The thumb arm of a hand exoskeleton needs a base that turns, locks and carries a sliding bar; 24 a year, set by hand.

Datum: the clamping screw's axis on a flat boss; x rearwards, z out of the boss.
- Screw: M5 × 0.8, knurled head 12 mm across.
- Boss: flat top 10.5 mm in radius, centred at x = 4.5, y = 1.5; radial V notches 1 mm wide and 0.6 mm deep, every 10° from 30° to 140° (x towards y), starting 6.2 mm out. An arc groove 3.6 mm wide at radius 9.2, crossing the x axis, limits an M3 screw tip to 52° of turn, from −40° to 12°.
- Drive cover: its side wall crosses the plane of the boss's top 14.1 mm from the screw, towards −52°, and leans away from the screw by 43° as it rises. The foot swings over it near −40° and must clear it by 0.6 mm.
- Bar: 5.8 mm thick and 11.6 mm high, from y = 6.3 to 12.1, with a rib behind it 5 mm thick, from 3.4 mm above to 7 mm below its axis. The axis crosses x = 0 at z = 17 and falls 30° forwards. Two M3 screws, 9.4 mm apart, the front one at x = 0, clamp it.

The pinch tips the base rearwards with 2.6 N m about the datum, lifts it with 20 N, and turns it with 1.0 N m.

Tipping is the hard part, since a single screw holds the base down. The round foot, 10.5 mm in radius, is centred 4.5 mm behind the screw, so it bears 15 mm behind it and the screw sees 2.6 / 0.015 + 20 = about 195 N. Centred on the screw, the foot would bear at 10.5 mm and ask about 270 N. The boss doesn't turn with the foot, though: at −40° its edge lies only 13 mm behind the screw, which then sees 2.6 / 0.013 + 20 = 220 N.

Friction isn't trusted with the 1.0 N m of turning. Seven teeth under the foot drop into the boss's notches at a mean radius of about 8 mm, some 18 N each. They are 0.6 mm high, so one turn of the screw frees them. Their flanks lean 40°, so without friction the 125 N on all seven also lifts the foot with 125 × 0.5 / 0.6 = about 105 N. The teeth all lie to one side, about 8 mm towards y, so this lift also tips the foot sideways with 105 × 0.008 = 0.84 N m. With the 2.6 N m that makes 2.73 N m, 18° off straight rearwards, where the boss's edge at −40° is only 10.6 mm from the screw. The screw then sees 2.73 / 0.0106 + 20 + 105 = about 380 N, still little for an M5. A hole with an insert, 9.2 mm out, takes the stop screw.

The foot's lower edge is cut to clear the drive cover by 0.6 mm at −40°. Seated one notch earlier, at −30°, the front corner of that cut lies 13.55 mm from the screw, towards the cover's wall at 14.1 mm, and clears its slope by only 0.4 mm. The same cut must be made for −30° too.

An upright tab backs the bar. It is 10 mm thick: a 5 mm groove for the rib with 0.1 mm of play above and below, and 5 mm of wall for the clamp screws' inserts.

It is printed solid in PETG on edge, so that the layers run from the 6 mm foot round into the tab, with a 5 mm blend at the root. The room for the bar cuts into that blend from x = 4 forwards, and leaves none at the tab's front edge.

CAD program (build123d, mm):

```python
"""Thumb swivel."""

import math
from functools import cache
from build123d import *

M3_RUN = 3.2
M3_CLEAR = 3.4
INSERT_D, INSERT_L = 4, 4
LEAD_IN = 0.3
COVER_Y = -2.2
COVER_TOP = 15
COVER_REAR = 65.5
COVER_HALF, COVER_TAPER, COVER_LEAN, COVER_CORNER = 50.6, 11.4, 12, 5
COVER_ARCH = (160, 230)
BOSS_AT = (38.5, 44.9, -30.6)
BOSS_TILT = 56
SWIVEL_POSE = -53
SWIVEL_RANGE = (-40, 12)
FOOT_R, FOOT_CENTRE, FOOT_EDGE, STOP_R = 10.5, (4.5, 1.5), 0.8, 9.2
FOOT_T = 6  # thick enough for the pinch
FOOT_CLEAR = 0.6  # the foot's lower edge is eased where it swings over the cover, so that it seats in its last notch
SWIVEL_THREAD = 5
TOOTH, TOOTH_R, TOOTH_STEP = (1, 0.6), 6.2, 10  # teeth under the foot lie in notches of the boss, and lift out after one turn of the screw
TEETH = range(70, 131, TOOTH_STEP)
TAB_X, TAB_Y, TAB_H, TAB_ROOT, TAB_FALL = (-6, 14), 12.1, 26, 5, 5
SLOT_AT = (0, 17)
SLOT_TILT = 30
SLOT_PITCH = 9.4
PADDLE_T = 5.8
PADDLE_END = 27.5
RIB_T, RIB_LOW, RIB_TOP, RIB_PLAY, TAB_WALL = 5, -7, 3.4, 0.1, 5  # a rib on the bar's back runs in a groove of the tab, and takes the thumb's leverage
RIB_BACK, TAB_T = PADDLE_T + RIB_T, RIB_T + TAB_WALL
DOWN = (Align.CENTER, Align.CENTER, Align.MAX)


def cos(a):
    return math.cos(math.radians(a))


def tan(a):
    return math.tan(math.radians(a))


def outward(a, b):
    """The angle of the right-hand normal to a band that runs from one disc (x, y, r) to the next."""
    return math.atan2(b[1] - a[1], b[0] - a[0]) - math.acos((a[2] - b[2]) / math.dist(a[:2], b[:2]))


def hull(*discs):
    """The face inside a band drawn round discs (x, y, r), given anticlockwise."""
    pairs = list(zip(discs, discs[1:] + discs[:1]))
    ways = [outward(a, b) for a, b in pairs]
    rim = lambda d, w: (d[0] + d[2] * math.cos(w), d[1] + d[2] * math.sin(w))
    edges = []
    for k, (a, b) in enumerate(pairs):
        middle = ways[k - 1] + (ways[k] - ways[k - 1]) % math.tau / 2
        edges += [Edge.make_three_point_arc(rim(a, ways[k - 1]), rim(a, middle), rim(a, ways[k])), Edge.make_line(rim(a, ways[k]), rim(b, ways[k]))]
    return Face(Wire(edges))


@cache
def bore(d, depth, lead=LEAD_IN, sunk=0.0, above=0.6):
    """A hole from z = 0 down, with a lead-in or a countersink."""
    with BuildPart() as tool:
        with BuildSketch(Plane.XZ):
            Polygon((0, above), (0, -depth), (d / 2, -depth), (d / 2, -lead - sunk), (d / 2 + lead, -sunk), (d / 2 + lead, above), align=None)
        revolve(axis=Axis.Z)
    return tool.part


def cut(tool, *places):
    with Locations(*places):
        add(tool, mode=Mode.SUBTRACT)


def near(x, z, y):
    """On a face that looks towards +y."""
    return Pos(x, y, z) * Rot(-90, 0, 0)


def far(x, z, y):
    """On a face that looks towards -y."""
    return Pos(x, y, z) * Rot(90, 0, 0)


BOSS = Pos(*BOSS_AT) * Rot(-BOSS_TILT, 0, 0) * Rot(0, 0, SWIVEL_POSE)
SLOT = Pos(SLOT_AT[0], TAB_Y - PADDLE_T, SLOT_AT[1]) * Rot(0, -SLOT_TILT, 0)  # in the swivel: x along the bar, y into its thickness


@cache
def cover_body(inset):
    """The drive cover's outer shape, or what lies so far inside it, in the hand's frame, where BOSS is the datum's place; drawn longer and deeper than the real cover."""
    with BuildPart() as body:
        for x in (-10, COVER_REAR - inset):
            half = COVER_HALF - x * tan(COVER_TAPER) - inset / cos(COVER_LEAN) / cos(COVER_TAPER)
            r = COVER_ARCH[0] + (COVER_ARCH[1] - COVER_ARCH[0]) * x / COVER_REAR
            with BuildSketch(Plane.YZ.offset(x)) as section:
                Polygon(*[(COVER_Y + side * (half + z * tan(COVER_LEAN)), z) for side, z in ((-1, -48), (1, -48), (1, 30), (-1, 30))], align=None)
                with Locations((COVER_Y, COVER_TOP - r)):
                    Circle(r - inset, mode=Mode.INTERSECT)
                fillet(section.vertices().filter_by(lambda v: v.Y > -40), max(COVER_CORNER - inset, 1))
        loft(ruled=True)
    return body.part


@cache
def tooth():
    """A tooth of the thumb swivel: it hangs from z = 0 and runs out along x."""
    with BuildPart() as tool:
        with BuildSketch(Plane.YZ.offset(TOOTH_R)):
            Polygon((-TOOTH[0] / 2, 0), (0, -TOOTH[1]), (TOOTH[0] / 2, 0), align=None)
        extrude(amount=FOOT_R)
    return tool.part


SLIDE_INSERTS = [SLOT * near(x, 0, RIB_BACK + TAB_WALL) for x in (0, SLOT_PITCH)]

front, rear = TAB_X
low, top = RIB_LOW - RIB_PLAY, RIB_TOP + RIB_PLAY
with BuildPart() as teeth:
    with Locations(*[Rot(0, 0, angle) for angle in TEETH]):
        add(tooth())
    with Locations(FOOT_CENTRE):
        Cylinder(FOOT_R, 1, align=DOWN, mode=Mode.INTERSECT)
    Cylinder(TOOTH_R + LEAD_IN, 1, align=DOWN, mode=Mode.SUBTRACT)
with BuildPart() as foot:
    with BuildSketch():
        add(hull((*FOOT_CENTRE, FOOT_R), (rear - 1, TAB_Y + 1, 1), (front + 1, TAB_Y + 1, 1)))
    extrude(amount=FOOT_T)
    fillet(foot.edges().group_by(Axis.Z)[-1], FOOT_EDGE)
    add(cover_body(-FOOT_CLEAR).moved((BOSS * Rot(0, 0, SWIVEL_RANGE[0])).inverse()), mode=Mode.SUBTRACT)
with BuildPart() as swivel:
    for y, fall in ((TAB_Y, 0), (TAB_Y + TAB_T, TAB_FALL)):  # the tab's top falls away to the back, in front of the screws
        with BuildSketch(Plane.XZ.offset(-y)) as tab:
            Polygon((front, 0), (rear, 0), (rear, TAB_H + fall / 5), (front, TAB_H - fall), align=None)
            fillet(tab.vertices().filter_by(lambda v: v.Y > FOOT_T), 3)
    loft(ruled=True)
    add(foot.part)
    with BuildSketch(Plane.YZ.offset(front)):  # blend at the root of the tab, under the bar
        with Locations((TAB_Y, FOOT_T)):
            Rectangle(2 * TAB_ROOT, 2 * TAB_ROOT)
            with Locations((-TAB_ROOT, TAB_ROOT)):
                Circle(TAB_ROOT, mode=Mode.SUBTRACT)
    extrude(amount=rear - front)
    with BuildSketch(Plane(SLOT * Plane.YZ.location)):  # room for the bar, and the groove for its rib
        Polygon((0, low), (RIB_BACK, low), (RIB_BACK, top), (PADDLE_T + LEAD_IN, top), (PADDLE_T, top + LEAD_IN), (0, top + LEAD_IN), align=None)
    extrude(amount=PADDLE_END, both=True, mode=Mode.SUBTRACT)
    add(teeth.part)
    cut(bore(SWIVEL_THREAD + 0.3, FOOT_T), Pos(0, 0, FOOT_T))
    cut(bore(INSERT_D, INSERT_L + 0.5), Pos(STOP_R, 0, FOOT_T))
    cut(bore(M3_RUN, FOOT_T), Pos(STOP_R, 0, FOOT_T))
    cut(bore(INSERT_D, INSERT_L), *SLIDE_INSERTS)
    cut(bore(M3_CLEAR, TAB_WALL, 0.1), *[SLOT * far(x, 0, RIB_BACK) for x in (0, SLOT_PITCH)])

result = swivel.part
```
